- Needed: 80,000 a year, four to a small robot car.
- Two of these hang a drive unit under the car's deck, one against each side of the unit.
- Datum: midway between the unit's two M3 screws, which lie 17.5 mm apart, one above the other, and pass through both hangers.
- The deck's underside is 11.5 mm above the datum. The deck is clear acrylic sheet, 2.5 mm thick, give or take 0.25 mm.
- The hanger passes through a slot in the deck, 12.4 x 2.9 mm, or an edge notch just as long, and must pull the unit up against the deck at any sheet thickness.
- The floor is 33 mm below the datum.
- Worst pull: 16 N, when a wheel is held while driving backwards.
- Indoor use; fitted by hand.

A flat T does the whole job, so the tab is laser cut from the deck's own acrylic sheet and needs no tool of its own.

The stem is 12 mm wide, 0.4 mm less than the opening. The head is 16.5 mm wide and 4 mm high, so it rests on about 2 mm of deck at each end. Its shoulder is 14 mm above the datum: 11.5 mm plus one sheet.

The screw holes are 3.4 mm wide and 0.5 mm longer than that in height. Head and drive can therefore be pushed against a thin or a thick deck before the screws are tightened.

At a hole, 8.6 mm of width is left. In 2.25 mm sheet the 16 N gives 16 / 19.4 = 0.8 MPa on average. The foot ends 13.25 mm below the datum, nearly 20 mm above the floor.

CAD program (CadQuery, mm):

```python
"""Tab. Origin midway between its two holes."""

import cadquery as cq

M3_FREE = 3.4
NUT_FLATS = 5.5
MOUNT_PITCH = 17.5
BOX_HIGH = MOUNT_PITCH + NUT_FLATS
SHEET, SHEET_SCATTER = 2.5, 0.25  # extruded sheet, ISO 7823-2
TAB_STEM, TAB_HEAD, TAB_HEAD_HIGH, TAB_FOOT, TAB_CORNER = 12, 16.5, 4, 4.5, 1.5

shoulder, foot = BOX_HIGH / 2 + SHEET, -MOUNT_PITCH / 2 - TAB_FOOT
stem = cq.Workplane("XY", origin=(0, foot, 0)).box(
    TAB_STEM, shoulder - foot, SHEET, centered=(True, False, False)
)
head = cq.Workplane("XY", origin=(0, shoulder, 0)).box(
    TAB_HEAD, TAB_HEAD_HIGH, SHEET, centered=(True, False, False)
)
# Oblong holes: head and gearbox are pushed against a thin or thick plate before the screws are tightened
holes = (
    cq.Workplane("XY")
    .rarray(1, MOUNT_PITCH, 1, 2)
    .slot2D(2 * SHEET_SCATTER + M3_FREE, M3_FREE, 90)
    .extrude(SHEET)
)
tab = stem.union(head).edges("|Z").edges("<Y or >Y").fillet(TAB_CORNER).cut(holes)

result = tab
```
